In both main joints of a robot arm, a servo motor turns the wave generator of a strain wave gear; design the piece that joins them. Measured from the shoulder on the motor's shaft, the shaft is 14 mm across and 26.5 mm long, with an M5 thread in its end and a 5 mm key that stands 2 mm proud from 6.5 to 22.5 mm. The generator has a 25 mm bore from 11.5 to 21.5 mm and four M3 threads on a 33 mm circle in its far face. A lip seal for a 25 mm shaft touches at 5.5 mm and keeps the gear's grease from the motor. Your piece goes in last, from the gear's side, through that lip. It carries 1.7 N m at peak and runs at up to 5,000 rpm, with 49 mm of free bore beyond the generator. We need 800 a year.

At 5,000 rpm a 25 mm surface passes the seal at 6.5 m/s, so the lip needs a hard, ground track. I turn the hub from C45, broach the keyway, harden the track and grind outside and bore in one holding, so that they run true to each other.

The leading end is a cone from 22.4 to 25 mm over 3.5 mm. It opens the lip, which comes to rest 2 mm up the cylinder. The same diameter carries on to centre the generator, and a 2 mm relief lets the wheel run out before the flange. The flange is 40 mm across, enough to seat M3 heads on the 33 mm circle.

The length is 26.8 mm, 0.3 more than the shaft, so a washer under the end screw pulls on the hub and not on the shaft. The key sees only 1.7 / 0.007 = 243 N, and at least 1.5 mm of steel remains round its slot, at the tip of the cone.

The slot runs the whole length of the hub, so by itself it would let grease pass inside the lip to the motor. Its corners reach 9.6 mm from the axis. A large M5 washer of 15 mm would leave the outer 2.1 mm of the slot open, so I close it with an end washer 20 mm across, which covers the corners by 0.4 mm. Grease could still creep under the washer or through its hole, so the washer and the screw's head are both set in sealing compound, on faces wiped free of grease. Washer and screw are bought, and the model shows only the hub.

The model, in CadQuery:

```python
"""Generator hub."""

import cadquery as cq

CLEAR = {3: 3.4, 4: 4.5, 5: 5.5, 6: 6.6, 8: 9}
LEAD_IN = 0.5
SLIP = 0.04  # half of it is taken off the hub's seat and half is added to its bore, which gives 0.02 of play in the generator and on the shaft

MOTOR_SHAFT = 14
MOTOR_KEY = (5, 16, 3, 2.3)
SEAL = (25, 40, 7)
HUB_D, SEAL_LEAD_IN = SEAL[0] - SLIP / 2, (22.4, 3.5)  # the cone of 20 degrees that DIN 3760 asks for opens the seal's lip: its small end and length
HUB_BORE = MOTOR_SHAFT + SLIP / 2
RELIEF_D, FLANGE_D = 24.4, 40
SEAT_END = SEAL_LEAD_IN[1] + 16
FLANGE_Z = SEAT_END + 2
HUB_L, HUB_PCD = 26.8, 33

# cone, seat for seal and generator, grinding relief, flange, then back down the bore
half_section = [
    (SEAL_LEAD_IN[0] / 2, 0),
    (HUB_D / 2, SEAL_LEAD_IN[1]),
    (HUB_D / 2, SEAT_END),
    (RELIEF_D / 2, SEAT_END),
    (RELIEF_D / 2, FLANGE_Z),
    (FLANGE_D / 2 - LEAD_IN, FLANGE_Z),
    (FLANGE_D / 2, FLANGE_Z + LEAD_IN),
    (FLANGE_D / 2, HUB_L - LEAD_IN),
    (FLANGE_D / 2 - LEAD_IN, HUB_L),
    (HUB_BORE / 2 + LEAD_IN, HUB_L),
    (HUB_BORE / 2, HUB_L - LEAD_IN),
    (HUB_BORE / 2, LEAD_IN),
    (HUB_BORE / 2 + LEAD_IN, 0),
]

hub = cq.Workplane("XZ").polyline(half_section).close().revolve(360, (0, 0, 0), (0, 1, 0))

# broached right through; the end washer, 20 across and set in sealing compound, shuts it against the grease
keyway = cq.Workplane("XY").box(MOTOR_SHAFT / 2 + MOTOR_KEY[3], MOTOR_KEY[0], HUB_L, centered=(False, True, False))
hub = hub.cut(keyway)

hub = (
    hub.faces(">Z")
    .workplane(origin=(0, 0, HUB_L))
    .polarArray(HUB_PCD / 2, 45, 360, 4)
    .hole(CLEAR[3])
)

result = hub
```
